- A pivot for a small plastic hook at the end of a toy's arm.
- The hook's eye is 2.8 mm thick with a 3.2 mm bore, and must swing under its own weight.
- A steel cheek stands on each side, 0.65 mm thick with a 2.4 mm hole. The inner faces are 3.1 mm apart, centred on the datum plane.
- The rivet must also tie the cheeks together firmly. No setting force may reach the hook.
- Both outer sides are open to a press.
- Working load is 5 g; a 90 N pull must not part the joint.
- 200,000 a year, fitted by hand, with no time to check which way round it goes.

Two demands conflict here: tight cheeks and a loose hook. A collar settles it. It is 2.9 mm across and 3.1 mm long, and each cheek is rolled tight against one end of it. The eye between keeps 0.3 mm of side play and 0.3 mm on its bore.

A 2.3 mm tail at each end passes through its cheek and is rolled over to 3.8 mm. The tails are hollow, with 1.7 mm bores, so one press stroke closes both. A web of 0.6 mm stays between the bores in the middle.

The two hollow tails share a 90 N pull over 2 x 1.9 mm², about 24 MPa in shear.

The rivet is symmetrical, so it can't be fitted the wrong way round. C10C suits both the heading and the rolling, and it is nickel plated.

The model, in OpenSCAD:

```openscad
// Tip rivet. The hook swings on its collar, and a cheek is rolled tight against each end of this.

$fn = 96;

EDGE = 0.4;
SHANK_D = 2.9;
RIVET_D = 2.3;
RIVET_BORE = 1.7;
ROLL_D = 3.8;
ROLL_H = 0.45;
TIP_WEB = 0.6;
STRIP_T = 0.65;
CHEEK_GAP = 3.1;  // the length of the tip rivet's collar

// The other half of a symmetric section, running back.
function flipped(section) =
    [for (i = [len(section) - 1 : -1 : 0]) [section[i][0], -section[i][1]]];

// A quarter turn of radius r about [x, z], counterclockwise from the angle start.
function quarter(x, z, r, start) =
    [for (i = [0 : $fn / 4]) let (a = start + i * 360 / $fn) [x + r * cos(a), z + r * sin(a)]];

// Half section of a hollow tail, from its floor on the axis to the step, rolled over the sheet that lies under that step.
function rolled_tail(step, floor, sheet) =
    let (under = step - sheet, end = under - ROLL_H)
    concat(
        [[0, floor], [RIVET_BORE / 2, floor]],
        quarter(RIVET_BORE / 2 + EDGE, end + EDGE, EDGE, 180),
        quarter(ROLL_D / 2 - EDGE, end + EDGE, EDGE, 270),
        [[ROLL_D / 2, under], [RIVET_D / 2, under], [RIVET_D / 2, step]]
    );

step = -CHEEK_GAP / 2;
half = concat(rolled_tail(step, -TIP_WEB / 2, STRIP_T), [[SHANK_D / 2, step]]);

rotate_extrude()
    polygon(concat(half, flipped(half)));
```
